The fixed block of a guided air cylinder holds the air, guides the slide and bolts to the machine. x runs back from the front face; y and z start at the piston axis.
- Piston: 25 mm bore, 1.5 MPa proof.
- Two covers, 25.92 across with O-rings, at x 4.2–9 and 69.5–74.3, each kept in by a DIN 472 26 × 1.2 ring against 2.5 kN.
- Two guides at y ±32: 21 mm bushings and spacers, x 2.6–74.9, between DIN 472 21 × 1 rings.
- Bolts at x 17 and 61, y ±17: M5 from above, M6 from below; 4 mm pins below at x 39, y ±17.
- M5 nut slots below at y ±25; M6 behind at y ±41, z ±15.
- Rc 1/8 ports on top and on one side, reaching the barrel at x 10–13 and 66–69.
- A 4 mm ball, pressed in from behind at y −27, z 14 with its centre 2.5 mm deep, closes an air drilling.
- 4 mm round switches above and below the barrel.
- Room: 85 × 105 × 50 mm. Yearly: 3,000.

Bores, nut slots and switch grooves all run lengthwise, so I extrude them in 6063-T6, then saw and face the profile to 77.5 mm. The three bores are finished in one set-up to keep them parallel, and the barrel is honed and anodised to carry the seal.

A web of 9 mm separates barrel and guide bore. The 5.4 mm bolt hole leaves 1.8 mm on each side, where proof pressure makes 1.5 × 12.5 / 1.8 = 10 MPa. The same hole is tapped M6 from below, at 55% thread height, so I tap it 12 mm deep.

Each cover's O-ring springs out in the ring groove, so a 20 degree lead-in follows the groove.

From each top port a 3 mm drilling slopes at 45 degrees into the barrel, clear of the guide. The rear side port sits at x 53, ahead of the rear M6 hole, and a lengthwise drilling joins it to its top port. That corner has no lengthwise void, which would cut into the side ports.

The model, in FreeCAD:

```python
"""Body. Along +X from the front face, about the piston's axis."""

import math
import FreeCAD as App
import Part
from FreeCAD import Vector

BORE, STROKE = 25, 40
EDGE, BREAK = 0.5, 0.3  # lead-in chamfer; broken edge
LEAD_ANGLE = 30  # of the cones at the mouths and steps of the cover seats
M6 = 6
M6_CORE = 5
M6_MOUTH = 6.8
BODY_L, BODY_W, BODY_H = 77.5, 93, 42
TOP_CORNER_R, FOOT_CHAMFER, DIE_R, STEP_R = 1.5, 2.5, 0.4, 0.2
FLANK_ANGLE = 30
GUIDE_Y, GUIDE_WALL_R = 32, 13.8
DECK_Y, DECK_DEPTH = (-21.5, 17.5), 2.5
CHANNEL_Y, CHANNEL_DEPTH = (26, 35.5), 6
WAIST_DEPTH, WAIST_Z, PORT_BAND_Z = 4, 12.5, 5.5
BELLY_W = 25
RELIEF_Y, RELIEF_DEPTH = (33.5, 36, 38.5), 6.5
T_SLOT_Y, T_NECK_W, T_POCKET_W, T_LIP, T_POCKET_H, T_DEPTH = 25, 5.4, 8.4, 3, 4.5, 12  # for M5: DIN 557 nuts, ISO 4017 heads
SENSOR_Y, SENSOR_Z, SENSOR_D, SENSOR_MOUTH = 5.5, 16.2, 4.4, 3.4  # C-slots for 4 mm round switches
CORNER_Y, CORNER_Z, CORNER_D = 41, 15, 4
MOUNT_X, MOUNT_Y = (17, 61), 17
MOUNT_D, MOUNT_CBORE_D, MOUNT_CBORE_DEPTH = 5.4, 9.5, 5.5  # right through, for ISO 4762 M5
MOUNT_THREAD = 12  # M6 from below, tapped in the same hole to 55% of its full height
DOWEL_D, DOWEL_Y, DOWEL_MOUTH = 4.02, 17, 4.8  # the coat closes them to 4 H7, for ISO 2338 pins
DOWEL_X, DOWEL_DEPTH, DOWEL_PILOT_D, DOWEL_PILOT_DEPTH = sum(MOUNT_X) / 2, 6, 3.8, 7  # in the underside
REAR_THREAD, REAR_DRILLED = 15, 17  # four M6 in the rear face
PORT_D = 9.728
PORT_CORE = 8.4
PORT_MOUTH = 10.5
PORT_THREAD = 7.6  # the 6.2 of full thread that Rc 1/8 has (JIS B 0203), and the tap's lead
TOP_PORT_X, TOP_PORT_Y = (11.5, 67.5), -30
SIDE_PORT_X, SIDE_PORT_Z = (TOP_PORT_X[0], 53), 14
TOP_PORT_DEPTH, SIDE_PORT_DEPTH, DRILL_POINT = 9, 8.4, 118  # a side port ends in a cone, which clears the guide bore
AIR_D, AIR_ANGLE, AIR_ENTRY_Y, AIR_SLANT_L = 3, 45, -32, 30  # from each top port down into the barrel
AIR_CROSS_L = (18.5, 21.5)  # from each side port
AIR_LONG_Y, AIR_LONG_Z, AIR_LONG_L = -27, 14, 26.5  # from the rear face, clear of the guide ring's groove
BALL_SEAT_D = 3.95
BALL_SEAT_DEPTH = 4
BALL_PILOT_DEPTH = 4.6
COVER_GROOVE_D = 27.2
COVER_GROOVE_W = 1.3
GUIDE_GROOVE_D = 22
GUIDE_GROOVE_W = 1.1
SEAT_D = 26
SEAT_PLAY = 0.15  # a cover can go this much deeper, so that its ring always snaps in
SEAT_CONE = (SEAT_D - BORE) / 2 / math.tan(math.radians(LEAD_ANGLE))
SEAT_LEAD_D, SEAT_LEAD_ANGLE, SEAT_LEAD_R = 26.8, 20, 0.5  # the O-ring's lead-in behind each ring groove (ISO 3601-2)
SEAT_LEAD_L = (SEAT_LEAD_D - SEAT_D) / 2 / math.tan(math.radians(SEAT_LEAD_ANGLE))
COLLAR_X = 4.2
COLLAR_L = 9.8
FLANGE_L = 4.8
BUMPER_PROUD = 2
PISTON_L = 11.5
GUIDE_BORE = 21.02  # anodising closes it to 21 H7
BUSH_X = 2.6
PISTON_X = COLLAR_X + COLLAR_L + BUMPER_PROUD
REAR_COVER_X = PISTON_X + PISTON_L + STROKE + BUMPER_PROUD + FLANGE_L


def prism(*corners):
    """A prism as long as the body, through (y, z) corners."""
    points = [Vector(0, y, z) for y, z in corners]
    return Part.Face(Part.makePolygon(points + points[:1])).extrude(Vector(BODY_L, 0, 0))


def bar(width, height, y, z):
    """A rectangular bar as long as the body, centred on (y, z)."""
    return Part.makeBox(BODY_L, width, height, Vector(0, y - width / 2, z - height / 2))


def rod(d, y, z):
    """A round bar as long as the body, centred on (y, z)."""
    return Part.makeCylinder(d / 2, BODY_L, Vector(0, y, z), Vector(1, 0, 0))


def hole(d, depth, start, way):
    """A flat-bottomed hole."""
    return Part.makeCylinder(d / 2, depth, start, way)


def countersunk_hole(d, mouth_d, depth, start, way):
    """A flat-bottomed hole with a 90 degree countersink."""
    sink = Part.makeCone(mouth_d / 2, d / 2, (mouth_d - d) / 2, start, way)
    return hole(d, depth, start, way).fuse(sink)


def cover_seat(ring_depth):
    """A cover's seat, along +X. The O-ring springs out in the ring's groove, so a second lead-in follows it."""
    groove, lead, step = ring_depth - COVER_GROOVE_W, ring_depth + SEAT_LEAD_L, ring_depth + FLANGE_L + SEAT_PLAY
    # The rounded end of the second lead-in
    angle = math.radians(SEAT_LEAD_ANGLE)
    round_end = lead + SEAT_LEAD_R * math.tan(angle / 2)
    start, middle, end = [
        Vector(round_end - SEAT_LEAD_R * math.sin(a), 0, SEAT_D / 2 + SEAT_LEAD_R * (1 - math.cos(a)))
        for a in (angle, angle / 2, 0)]
    corners = [Vector(x, 0, d / 2) for d, x in (
        (SEAT_D, step - SEAT_CONE), (BORE, step), (0, step),
        (0, 0), (SEAT_D + 2 * EDGE, 0), (SEAT_D, SEAT_CONE), (SEAT_D, groove), (COVER_GROOVE_D, groove), (COVER_GROOVE_D, ring_depth),
        (SEAT_LEAD_D, ring_depth))]
    outline = Part.makePolygon([end] + corners + [start])
    section = Part.Face(Part.Wire(outline.Edges + [Part.Arc(start, middle, end).toShape()]))
    return section.revolve(Vector(0, 0, 0), Vector(1, 0, 0), 360)


def extruded_body(barrel_d, guide_d):
    """The extrusion, with its three bores at the given sizes."""
    side, top, lean = BODY_W / 2, BODY_H / 2, math.tan(math.radians(FLANK_ANGLE))

    def long_edges(shape):
        """The edges along the body that border a flat face."""
        flat = [e for f in shape.Faces if isinstance(f.Surface, Part.Plane) for e in f.Edges]
        return [e for e in shape.Edges if abs(e.Length - BODY_L) < 0.01 and any(e.isSame(other) for other in flat)]

    def on_step(e):
        """The low step from a T-slot's pocket up to the guide's wall."""
        c = e.CenterOfMass
        return abs(abs(c.y) - T_SLOT_Y - T_NECK_W / 2) < STEP_R and T_POCKET_H - top < c.z < 0

    profile = prism((-side, top), (-side, FOOT_CHAMFER - top), (FOOT_CHAMFER - side, -top),
                    (side - FOOT_CHAMFER, -top), (side, FOOT_CHAMFER - top), (side, top))
    # Deck and channel in the top
    for (y0, y1), depth in ((DECK_Y, DECK_DEPTH), (CHANNEL_Y, CHANNEL_DEPTH)):
        profile = profile.cut(prism((y0, top - depth), (y1, top - depth), (y1 + depth * lean, top), (y0 - depth * lean, top)))
    # A waist in each side, and a relief inside each foot
    for s, upper in ((1, WAIST_Z), (-1, PORT_BAND_Z)):
        waist = [(side, -WAIST_Z), (side, upper), (side - WAIST_DEPTH, upper - WAIST_DEPTH * lean),
                 (side - WAIST_DEPTH, WAIST_DEPTH * lean - WAIST_Z)]
        relief = [(RELIEF_Y[0], -top), (RELIEF_Y[2], -top), (RELIEF_Y[1], RELIEF_DEPTH - top),
                  (RELIEF_Y[0], RELIEF_DEPTH - top)]
        for corners in (waist, relief):
            profile = profile.cut(prism(*[(s * y, z) for y, z in corners]))
    # Belly and T-slots
    profile = profile.cut(bar(BELLY_W, 2 * DECK_DEPTH, 0, -top))
    for s in (1, -1):
        profile = profile.cut(bar(T_NECK_W, 2 * T_DEPTH, s * T_SLOT_Y, -top))
    # The walls round the guides bulge into waists and T-slots, but leave the nuts' pockets free
    for s in (1, -1):
        profile = profile.fuse(rod(2 * GUIDE_WALL_R, s * GUIDE_Y, 0)).removeSplitter()
        profile = profile.cut(bar(T_POCKET_W, T_POCKET_H, s * T_SLOT_Y, T_LIP + T_POCKET_H / 2 - top))
    # Sensor grooves above and below the barrel
    for y in (SENSOR_Y, -SENSOR_Y):
        for s in (1, -1):
            profile = profile.cut(rod(SENSOR_D, y, s * SENSOR_Z))
            profile = profile.cut(bar(SENSOR_MOUTH, SENSOR_D, y, s * (top - DECK_DEPTH)))
    profile = profile.removeSplitter()
    # The die rounds every corner
    profile = profile.makeFillet(TOP_CORNER_R, [
        e for e in long_edges(profile)
        if abs(e.CenterOfMass.y) > side - DIE_R and e.CenterOfMass.z > top - DIE_R])
    profile = profile.makeFillet(DIE_R, [
        e for e in long_edges(profile)
        if not on_step(e) and (abs(e.CenterOfMass.y) < CORNER_Y or e.CenterOfMass.z < CORNER_Z)])
    profile = profile.makeFillet(STEP_R, [e for e in long_edges(profile) if on_step(e)])
    # Voids; the corner under the ports is solid
    profile = profile.cut(rod(barrel_d, 0, 0))
    for s in (1, -1):
        profile = profile.cut(rod(guide_d, s * GUIDE_Y, 0))
    for y, z in ((CORNER_Y, CORNER_Z), (CORNER_Y, -CORNER_Z), (-CORNER_Y, -CORNER_Z)):
        profile = profile.cut(rod(CORNER_D, y, z))
    return profile


top, underside, port_side, rear = BODY_H / 2, -BODY_H / 2, -BODY_W / 2, BODY_L
down, up, inward, forward = Vector(0, 0, -1), Vector(0, 0, 1), Vector(0, 1, 0), Vector(-1, 0, 0)
body = extruded_body(BORE, GUIDE_BORE)
cuts = []

# From each end: the cover's seat, and lead-ins and ring grooves in all three bores
for x, way, ring_depth in ((0, 1, COLLAR_X), (BODY_L, -1, BODY_L - REAR_COVER_X)):
    axis = Vector(way, 0, 0)
    barrel = cover_seat(ring_depth)
    barrel.Placement = App.Placement(Vector(x, 0, 0), App.Rotation(Vector(0, 0, 1), 0 if way > 0 else 180))
    cuts.append(barrel)
    for y in (GUIDE_Y, -GUIDE_Y):
        cuts.append(Part.makeCone(GUIDE_BORE / 2 + BREAK, GUIDE_BORE / 2, BREAK, Vector(x, y, 0), axis))
        cuts.append(Part.makeCylinder(GUIDE_GROOVE_D / 2, GUIDE_GROOVE_W,
                                      Vector(x + way * (BUSH_X - GUIDE_GROOVE_W), y, 0), axis))

# Mounting holes: counterbored from the top, tapped from below, with dowel holes between them
mounts = [(x, s * MOUNT_Y) for x in MOUNT_X for s in (1, -1)]
for x, y in mounts:
    cuts.append(hole(MOUNT_CBORE_D, MOUNT_CBORE_DEPTH, Vector(x, y, top), down))
    cuts.append(countersunk_hole(MOUNT_D, MOUNT_D + 2 * EDGE, BODY_H, Vector(x, y, top - MOUNT_CBORE_DEPTH), down))
    cuts.append(countersunk_hole(M6, M6_MOUTH, MOUNT_THREAD, Vector(x, y, underside), up))
for y in (DOWEL_Y, -DOWEL_Y):
    mouth = Vector(DOWEL_X, y, underside)
    cuts.append(hole(DOWEL_PILOT_D, DOWEL_PILOT_DEPTH, mouth, up))
    cuts.append(countersunk_hole(DOWEL_D, DOWEL_MOUTH, DOWEL_DEPTH, mouth, up))
for y in (CORNER_Y, -CORNER_Y):
    for z in (CORNER_Z, -CORNER_Z):
        mouth = Vector(rear, y, z)
        cuts.append(hole(M6_CORE, REAR_DRILLED, mouth, forward))
        cuts.append(countersunk_hole(M6, M6_MOUTH, REAR_THREAD, mouth, forward))

# Top ports, each with its slanted drilling into the barrel
slant = Vector(0, math.sin(math.radians(AIR_ANGLE)), -math.cos(math.radians(AIR_ANGLE)))
for x in TOP_PORT_X:
    mouth = Vector(x, TOP_PORT_Y, top)
    cuts.append(hole(PORT_CORE, TOP_PORT_DEPTH, mouth, down))
    cuts.append(countersunk_hole(PORT_D, PORT_MOUTH, PORT_THREAD, mouth, down))
    cuts.append(hole(AIR_D, AIR_SLANT_L, Vector(x, AIR_ENTRY_Y, top), slant))

# Side ports; the rear one reaches its top port by a drilling that a ball closes
for x, cross in zip(SIDE_PORT_X, AIR_CROSS_L):
    mouth = Vector(x, port_side, SIDE_PORT_Z)
    point_l = PORT_CORE / 2 / math.tan(math.radians(DRILL_POINT / 2))
    cuts.append(hole(PORT_CORE, SIDE_PORT_DEPTH, mouth, inward))
    cuts.append(Part.makeCone(PORT_CORE / 2, 0, point_l, mouth + inward * SIDE_PORT_DEPTH, inward))
    cuts.append(countersunk_hole(PORT_D, PORT_MOUTH, PORT_THREAD, mouth, inward))
    cuts.append(hole(AIR_D, cross, mouth, inward))
mouth = Vector(rear, AIR_LONG_Y, AIR_LONG_Z)
cuts.append(hole(AIR_D, AIR_LONG_L, mouth, forward))
cuts.append(hole(DOWEL_PILOT_D, BALL_PILOT_DEPTH, mouth, forward))
cuts.append(countersunk_hole(BALL_SEAT_D, DOWEL_MOUTH, BALL_SEAT_DEPTH, mouth, forward))

for tool in cuts:
    body = body.cut(tool)

result = body.removeSplitter()
Part.show(result)
```
